Inside a glove's hand housing, four 2 mm cord liners lie loose round drums, and four finger actuators sit loose in notches open at the top; this part must keep them all down. Zero is at the drums' top face on the centre line, above the rear wall; x points to the fingers and y to the thumb. Drums of 7 mm radius stand at (11, ±9.6) and (45.5, ±20.6), the latter pair only as rear halves that end at x 45.5, and one of 9 mm at (44.5, 0), with threads for 2.2 mm screws at (39.5, ±16). Walls 1.5 mm thick, as high as the drums, part the actuators at y 0 and ±20.5, and the outer cover's rear posts, 6.5 mm across, rise 0.9 mm higher at (14.5, ±20). The actuators, 12.2 mm high, start at (65.5, ±10.2, −8.8) and (56.5, ±30, −12), splayed −7, 0, 1 and 3 degrees from little to index finger. Their necks, 9 wide, 8 high and 2.4 long, begin 6 mm behind that. The outer cover needs two M2 threads at (55.5, ±36), z −1.6, right above the outer actuators. Cords pull up to 75 N each. Make 20 a year.

One plate does three jobs, which saves pieces and screws. It is 1.6 mm thick, lies on the drums and closes the space above the liners, so a pulled liner can't climb off. Only the last 5 mm or so of each outer liner lies outside the plate's edge; the plate behind and the actuator that it enters hold it down there.

Four keys reach down from the plate and its arms into the notches and end on top of the necks. Each is 9 mm wide and 2 mm thick, a little less than the neck's length, and turned to its finger's splay.

The cover's front threads lie over the outer actuators, where no post can rise from the floor. Two arms therefore carry them out from the plate. They are 4 mm thick, enough for a 3 mm threaded insert, and pass just above the actuators. A tapering tongue runs forward along the centre line.

Keys and arms lie at several heights and angles, so the part is powder-printed in PA12. Two screws hold it, and it lifts off for service.

The model, in CadQuery:

```python
"""Cord guide. Covers the liners on their drums and holds the actuators' roots down in their notches; its tongue does neither.
Drawn in the hand housing's frame, where the brief's zero lies at (-76.5, 0, -1)."""

import cadquery as cq

SIDES = (-1, 1)
PLAY = 0.2  # between printed pieces
M2_CLEAR = 2.4
M2_INSERT = 3
BOSS_D = 6.5
DIVIDERS = [(-20.5, -1), (0, 1), (20.5, -1)]
DIVIDER_T = 1.5
DIVIDER_TOP = -1
ROOF_FRONT = (-21, 36, -0.6, -2.6)
GUIDE_T = 1.6
GUIDE_SCREW = (-37, 16)
GUIDE_PLAN = [(-69, 8), (-41, 29), (-24, 26), (-16, 20), (-16, 9), (4, 1.5)]
CREST = (15.4, 12.2, 3.4)
ROOT_BLOCK = 6
ROOT_NECK = (2.4, 9, 8)
FINGERS = {  # root, splay
    "Little": ((-20, -30, -13), -7),
    "Ring": ((-11, -10.2, -9.8), 0),
    "Middle": ((-11, 10.2, -9.8), 1),
    "Index": ((-20, 30, -13), 3),
}


def block(x, y, z):
    """A box between two values on each axis."""
    return cq.Workplane("XY", origin=(x[0], y[0], z[0])).box(x[1] - x[0], y[1] - y[0], z[1] - z[0], centered=False)


def both_sides(half):
    """The corners of a plan that is symmetric about the x axis."""
    return [(x, -y) for x, y in half] + half[::-1]


def prism(corners, z0, z1):
    return cq.Workplane("XY").workplane(offset=z0).polyline(corners).close().extrude(z1 - z0)


x, y, seat, face = ROOF_FRONT
shoe_z = FINGERS["Index"][0][2] + CREST[1] / 2 + 0.3
guide = prism(both_sides(GUIDE_PLAN), DIVIDER_TOP, DIVIDER_TOP + GUIDE_T)

for s in SIDES:  # arms that carry the roof's front screws
    inner = DIVIDERS[-1][0] + DIVIDER_T
    shoe = [(x - 8, s * inner), (x - 2, s * inner), (x + 1.5, s * (y - 2)), (x, s * (y + 2)), (x - 8, s * (y - 2))]
    screw = cq.Workplane("XY", origin=(x, s * y, shoe_z))
    guide = (
        guide.union(block((x - 8, x - 2), sorted((s * inner, s * (inner + 3.5))), (face, DIVIDER_TOP)))
        .union(prism(shoe, shoe_z, face))
        .union(screw.circle(BOSS_D / 2).extrude(face - shoe_z))
        .cut(screw.circle(M2_INSERT / 2).extrude(face - shoe_z))
    )

for root, splay in FINGERS.values():  # keys that close the notches over the necks
    top = DIVIDER_TOP if abs(root[1]) < DIVIDERS[-1][0] else face
    key = block(
        (PLAY - ROOT_BLOCK - ROOT_NECK[0], -ROOT_BLOCK - PLAY),
        (-ROOT_NECK[1] / 2, ROOT_NECK[1] / 2),
        (ROOT_NECK[2] / 2, top - root[2]),
    )
    guide = guide.union(key.rotate((0, 0, 0), (0, 0, 1), splay).translate(root))

guide = guide.cut(
    cq.Workplane("XY")
    .workplane(offset=DIVIDER_TOP)
    .pushPoints([(GUIDE_SCREW[0], s * GUIDE_SCREW[1]) for s in SIDES])
    .circle(M2_CLEAR / 2)
    .extrude(GUIDE_T)
)

result = guide
```
